Drive for a robot's last axis enters the wrist sideways on this shaft, from a belt pulley to a mitre gear. Zero is the inner face of the fork's right cheek, positive toward the middle of the wrist. The pulley, 8 mm bore with a 3 mm keyway and set screw, lies from -22.5 to -13 mm. Bearings of 8 mm bore and 5 mm width lie at -13 to -8 and 4.5 to 9.5 mm. The gear has a 6 mm bore, a 2 mm keyway and an M3 set screw at 15 mm; its back is at 10 mm, and a shim of about 0.5 mm behind it sets the mesh. Expect 0.6 N m at peak and 8,500 rpm, in grease at the gear end.

The gear's position matters most here, because the shim behind it sets the tooth contact. The 8 mm part of the shaft stops at 9.3 mm, 0.2 mm short of the bearing's face. The shim therefore rests on the bearing's inner ring and never on the step.

From there the shaft is 6 mm to its end at 21 mm. A 2 mm keyseat carries the gear's torque and a flat opposite takes the set screw. Between the two, 4.3 mm of steel is left. Counted as a round bar of that size, it sees 38 MPa of shear from 0.6 N m. The gear hangs beyond its bearing, so its teeth bend the shaft as well. They meet 8.6 mm from the axis, which makes 70 N round the shaft, and their 35° spiral adds up to 57 N toward the axis or along it. Where the keyseat starts, at 12 mm, that bends with 0.92 N m, or 118 MPa on the same bar. Both together come to 135 MPa, still low for 42CrMo4. The pulley end has the same pair of features on 8 mm.

With only two diameters, the 44 mm shaft is quick to turn from bar. Flats and keyseats are milled, and both diameters are ground for their fits.

CAD program (OpenSCAD, mm):

```openscad
// J6 cross shaft.

$fn = 96;

SLIP = 0.04;  // play of a pilot
SNUG = 0.01;  // interference of an inner bearing ring
KEY_6 = [2, 6, 1.2];  // DIN 6885 A, by shaft: width and height, length, depth of the seat
KEY_8 = [3, 8, 1.8];
FLAT = 0.5;
MITRE_BORE = 6;
MITRE_SCREW = 15;
FORK_GAP = 30;
EDGE = 0.3;
PULLEY_KEY = -17.5;  // along the shaft

PULLEY_D = 8;
START = -23;
SHOULDER = 9.3;
END = 21;
eps = 0.01;

// Round-ended, along x.
module round_ended(length, width) {
    hull()
        for (side = [-1, 1])
            translate([side * (length - width) / 2, 0])
                circle(d = width);
}

// Toward -x of the shaft, opposite its flat; it is cut from the nominal diameter.
module keyseat(d, key, z) {
    translate([-d / 2, 0, z])
        rotate([0, -90, 0])
            translate([0, 0, -key[2]])
                linear_extrude(key[2])
                    round_ended(key[1], key[0]);
}

// The flat on a shaft's step, toward x.
module flat(d, start, end) {
    translate([d / 2 - FLAT, -8, start])
        cube([2 * FLAT, 16, end - start]);
}

// The stepped outside, with a chamfer on each open edge.
module blank() {
    r = (PULLEY_D + SNUG / 2) / 2;
    mitre_r = (MITRE_BORE - SLIP / 2) / 2;
    rotate_extrude($fn = 360)
        polygon([
            [0, START],
            [r - EDGE, START],
            [r, START + EDGE],
            [r, SHOULDER - EDGE],
            [r - EDGE, SHOULDER],
            [mitre_r, SHOULDER],
            [mitre_r, END - EDGE],
            [mitre_r - EDGE, END],
            [0, END]
        ]);
}

difference() {
    blank();
    flat(PULLEY_D, START - eps, -13.5);
    flat(MITRE_BORE, 11.5, END + eps);
    keyseat(PULLEY_D, KEY_8, PULLEY_KEY);
    keyseat(MITRE_BORE, KEY_6, FORK_GAP - MITRE_SCREW);
}
```
